- Keeps two stacked palms of a robot hand 2 mm apart, so that fingers can pass, and sets them in line.
- Above and below lie flat base plates, 54 mm wide, with their rear edge at y = 121 and rear corners of 18 mm radius. Datum: centre line x = 0, and y = 0 on the line of the finger hinges (mm).
- M3 clamping screws pass through at x = 9 or -9, changing sides at each row. There are seven rows, from y = 22.5 at a pitch of 13.5. In the second gap of the stack the pattern is mirrored. The plates have 6.6 mm countersinks at the places of both patterns, on their faces toward the spacer.
- Two 3 mm dowels, pressed in here, stand out on both sides at (9, 117) and (-9, 117).
- Fingers sweep the space ahead of y = 17.
- It carries the clamping force and under 1 kg of hand.
- 2 a year, one for each gap.

Clamping in seven places wants solid metal under every screw, so I use one strip and not seven loose washers, which would be hard to hold while a tier is lowered. It is milled from 2 mm 6061-T6 sheet; the load is far too small to ask for a stronger alloy.

The strip is 28 mm wide and runs from y = 17.5 to 121. That leaves 5 mm from the screw centres to the sides and front, and keeps it behind the sweeping fingers. Its corners have a 5 mm radius, which also keeps it inside the plates' rounded rear.

I drill all fourteen places to 3.4 mm, both the zigzag and its mirror image. One piece then fits either gap, and nobody can pick the wrong one. The two rear holes are 2.98 mm, so the dowels press in and stay with the spacer when the stack is taken apart.

The model, in CadQuery:

```python
"""Tier spacer."""

import cadquery as cq

TIER_GAP = 2
M3_CLEAR = 3.4
DOWEL_D = 3
DOWEL_FIT = 0.02
DOWEL_TIGHT_D = DOWEL_D - DOWEL_FIT
BASE_REAR = 121
FIRST_ROW = 22.5
ROW_PITCH = 13.5
ROWS = 7
POST_X = 9
ROW_YS = [FIRST_ROW + k * ROW_PITCH for k in range(ROWS)]
REAR_ROW = FIRST_ROW + ROWS * ROW_PITCH
POST_SPOTS = [(POST_X if k % 2 else -POST_X, y) for k, y in enumerate(ROW_YS)]
FREE_SPOTS = [(-x, y) for x, y in POST_SPOTS]
REAR_SPOTS = [(side * POST_X, REAR_ROW) for side in (-1, 1)]
SPACER_RIM = 5

spacer = (
    cq.Workplane("XY", origin=(0, FIRST_ROW - SPACER_RIM, 0))
    .box(
        2 * (POST_X + SPACER_RIM),
        BASE_REAR - FIRST_ROW + SPACER_RIM,
        TIER_GAP,
        centered=(True, False, False),
    )
    .edges("|Z")
    .fillet(SPACER_RIM)
)
spacer = (
    spacer.faces(">Z")
    .workplane(origin=(0, 0, TIER_GAP))
    .pushPoints(POST_SPOTS + FREE_SPOTS)
    .hole(M3_CLEAR)
    .faces(">Z")
    .workplane(origin=(0, 0, TIER_GAP))
    .pushPoints(REAR_SPOTS)
    .hole(DOWEL_TIGHT_D)
)

result = spacer
```
